- Two of these under each tray of a delivery robot hang it between the side frames. Three trays: 1,800 bearers a year.
- Datum: tray's underside, on its centreline; x = 0 at the fixing screws.
- Tray: drawn aluminium, 2.3 thick, 356 wide, with a 19 mm rim. Its floor rounds up into the rim over the last 7.3 mm, and its corners are rounded 22 mm in plan.
- Frames: M5 rivet-nut heads face each other 358 mm apart, 14 mm below the tray's underside. 1 mm shims go in last on each side.
- At the rear pair the tray's edge is only 5 mm behind the screws, and a column stands 1.5 mm behind that edge, with a cross arm as wide as the tray at the top one.
- Worst load: 10 kg placed well forward puts about 150 N on one bearer.
- Wiped daily; the underside is in view.

Frame spacing decides the main size: 358 less two 1 mm shims makes 356 over the ears. Cutting both ears from one strip fixes that distance by folding, not by how two loose brackets are welded on.

I use 2.66 aluminium, because it can be spot welded to the aluminium tray. At the front pair the tray's rim stands right above the ears, so the tray itself does the bending work and each ear takes some 75 N. At the rear pair the tray's rounded corners bring the rim 8 inside the ears at the screws, so the ears' necks bend too. They see at most some 50 N each, up or down; 33 out from the full-width strip that makes 1,650 N mm, or 87 MPa in a neck 16 x 2.66, against a yield of some 160 for 5052-H32.

The strip is 28 wide and lies wholly ahead of the screws. At the rear pair the tray's flat floor ends 2.3 ahead of them, so weld spots further back would land on the curve. The ears are 16 wide and reach just 6 behind the screw, which leaves a bare 0.4 to the cross arm at the top tray.

They hang 22 down, with a 6.3 hole for M5 that forgives folding and welding error. One shape serves all six places.

The model, in build123d:

```python
"""Tray bearer."""

import math
from build123d import *

T_BEARER = 2.66
WIDE = {3: 3.8, 4: 5.2, 5: 6.3, 6: 7.5}  # across bends and welds
RIVET_NUT_HEAD = 1
HALF_W = 200
FLANGE_Y = 180  # inner faces of the side frames, from the centreline
SHIM = (5.3, 10, 1)  # ISO 7089; goes in last between ear and rivet nut, and is doubled or left out to suit the gap
EAR_Y = FLANGE_Y - RIVET_NUT_HEAD - SHIM[2]
EAR_DROP = 14
CUT = Mode.SUBTRACT


def outline(*corners):
    """A face through corners (x, y), or (x, y, radius) where they are rounded."""
    points, ends, edges = [Vector(c[0], c[1]) for c in corners], [], []
    for k, corner in enumerate(corners):
        p, r = points[k], corner[2] if len(corner) > 2 else 0
        if not r:
            ends.append((p, p))
            continue
        a, b = (points[k - 1] - p).normalized(), (points[(k + 1) % len(points)] - p).normalized()
        half = math.radians(a.get_angle(b)) / 2
        ends.append((p + a * r / math.tan(half), p + b * r / math.tan(half)))
        edges.append(Edge.make_three_point_arc(ends[-1][0], p + (a + b).normalized() * (r / math.sin(half) - r), ends[-1][1]))
    edges += [Edge.make_line(ends[k - 1][1], ends[k][0]) for k in range(len(ends)) if (ends[k - 1][1] - ends[k][0]).length > 1e-6]
    face = Face(Wire.combine(edges)[0])
    return face if face.normal_at().Z > 0 else -face


def folded(t, *points, r=None):
    """The section of sheet t that lies to the left of the line through points, bent with the inside radius r (t if left out)."""
    r, points, near, far = r or t, [Vector(p) for p in points], [], []
    for k, p in enumerate(points):
        ways = [(b - a).normalized() for a, b in zip(points[max(k - 1, 0):k + 1], points[max(k - 1, 0) + 1:k + 2])]
        a, b = (Vector(-w.Y, w.X) for w in (ways[0], ways[-1]))
        q, turn = p + (a + b) * t / (1 + a.dot(b)), a.cross(b).Z
        radii = (0, 0) if len(ways) == 1 else (r + t, r) if turn > 0 else (r, r + t)
        near.append((p.X, p.Y, radii[0]))
        far.append((q.X, q.Y, radii[1]))
    return outline(*near, *far[::-1])


def both_sides(*corners):
    """The corners, and their mirror images across the x axis in the order that closes the outline."""
    return [*corners, *[(c[0], -c[1], *c[2:]) for c in corners[::-1]]]


def rounds(points, d, z0, z1, plane=Plane.XY, mode=Mode.ADD):
    """Cylinders at points of a plane, from z0 to z1 along its normal."""
    with Locations(*[plane.location * Pos(*p, (z0 + z1) / 2) for p in points]):
        Cylinder(d / 2, abs(z1 - z0), mode=mode)


def holes(points, d, plane=Plane.XY, reach=4):
    """Holes through the sheet that lies at a plane."""
    rounds(points, d, -reach, reach, plane, CUT)


drop = EAR_DROP + 8
with BuildPart() as bearer:
    extrude(Plane.YZ * folded(T_BEARER, (EAR_Y, -drop), (EAR_Y, 0), (-EAR_Y, 0), (-EAR_Y, -drop)), 30, both=True)
    plan = both_sides((-28, 145), (-10, 163), (-10, HALF_W), (6, HALF_W), (6, 163), (0, 145))
    extrude(outline(*plan), -drop, mode=Mode.INTERSECT)
    fillet(bearer.edges().filter_by(Axis.Y).group_by(Axis.Z)[0], 4)
    holes([(0, -EAR_DROP)], WIDE[5], Plane.XZ, HALF_W)

result = bearer.part
```
